This gear turns one strut of a small rover through a slipping clutch, so that a knock on the wheel doesn't reach the motor.

- Pinion: stainless, 18 teeth, module 0.4, 20°, 3.3 mm wide, 19.6 mm from the gear's axis. The ratio is 80:18.
- The gear rides on a 22 mm round seat, and turns on it only when the clutch slips.
- It is squeezed with 70 N between a 28 mm flange and a keyed washer. A friction lining 0.5 mm thick, 22.2 mm inside and 27.8 mm outside, is bonded to each side of it.
- Beyond the outer lining come the washer, a wave spring and a second washer, all up to 27.8 mm across and 1.7 mm high together. Length along the axis is scarce, so they should take up as little extra as possible.
- The clutch slips at 0.61 N m with a friction of 0.35, and at up to 0.86 N m if the friction rises to 0.49.
- Dry-film lubrication only, in vacuum.
- Eight a year.

The teeth need width and the clutch needs a thin disc, so the gear is a dish. I turn it from C360 brass and hob the 80 teeth. Brass runs against a stainless pinion without seizing when oil is ruled out, and it cuts cleanly at this small module.

The toothed rim is 3 mm wide. At slip the teeth carry up to 0.86 N m / 16 mm = 54 N, which is about 54 / (3 x 0.4 x 0.43) = 105 MPa in bending.

Inside the rim a recess 28.6 mm across and 2.2 mm deep leaves a 0.8 mm web. The linings are bonded to its two faces. Outer lining, both washers and the spring, 2.2 mm in all, then lie inside the gear's own width, with 0.4 mm of room round the washers. The rim below the teeth is still 1.2 mm thick. The bore is 22.04 mm, a running fit that centres the gear on its seat while it slips.

The part in CadQuery (millimetres):

```python
"""Ring gear. Its web, at z = 0, is lined on both sides and squeezed between a flange and a keyed washer: a knock on a wheel makes it slip, and spares the gearhead."""

import math
import cadquery as cq

SLIP = 0.04  # added to the seat's diameter for the bore
MODULE = 0.4
GEAR_TEETH = 80
GEAR_W = 3
BACKLASH = 0.04
CLUTCH_SEAT = 22
GEAR_WEB = 0.8
GEAR_RECESS = 28.6


def polar(radius, angle):
    return radius * math.cos(math.radians(angle)), radius * math.sin(math.radians(angle))


def gear(teeth):
    """An involute spur gear's outline, 20 degrees, with a tooth on +x."""
    pitch = MODULE * teeth / 2
    base, root, tip = pitch * math.cos(math.radians(20)), pitch - 1.25 * MODULE, pitch + MODULE

    def half(radius):
        involute = lambda r: math.tan(math.acos(min(base / r, 1))) - math.acos(min(base / r, 1))
        return math.degrees((math.pi * MODULE / 2 - BACKLASH) / (2 * pitch) + involute(pitch) - involute(radius))

    radii, step = (root, pitch, tip), 360 / teeth
    outline = cq.Workplane("XY").moveTo(*polar(root, -half(root)))
    for k in range(teeth):
        rise, fall = ([polar(r, k * step + side * half(r)) for r in radii] for side in (-1, 1))
        outline = (
            outline.threePointArc(*rise[1:])
            .threePointArc(polar(tip, k * step), fall[-1])
            .threePointArc(fall[1], fall[0])
            .threePointArc(polar(root, (k + 0.5) * step), polar(root, (k + 1) * step - half(root)))
        )
    return outline.close()


result = (
    gear(GEAR_TEETH)
    .extrude(GEAR_W)
    .faces(">Z")
    .workplane(origin=(0, 0, GEAR_W))
    .cboreHole(CLUTCH_SEAT + SLIP, GEAR_RECESS, GEAR_W - GEAR_WEB)
)
```
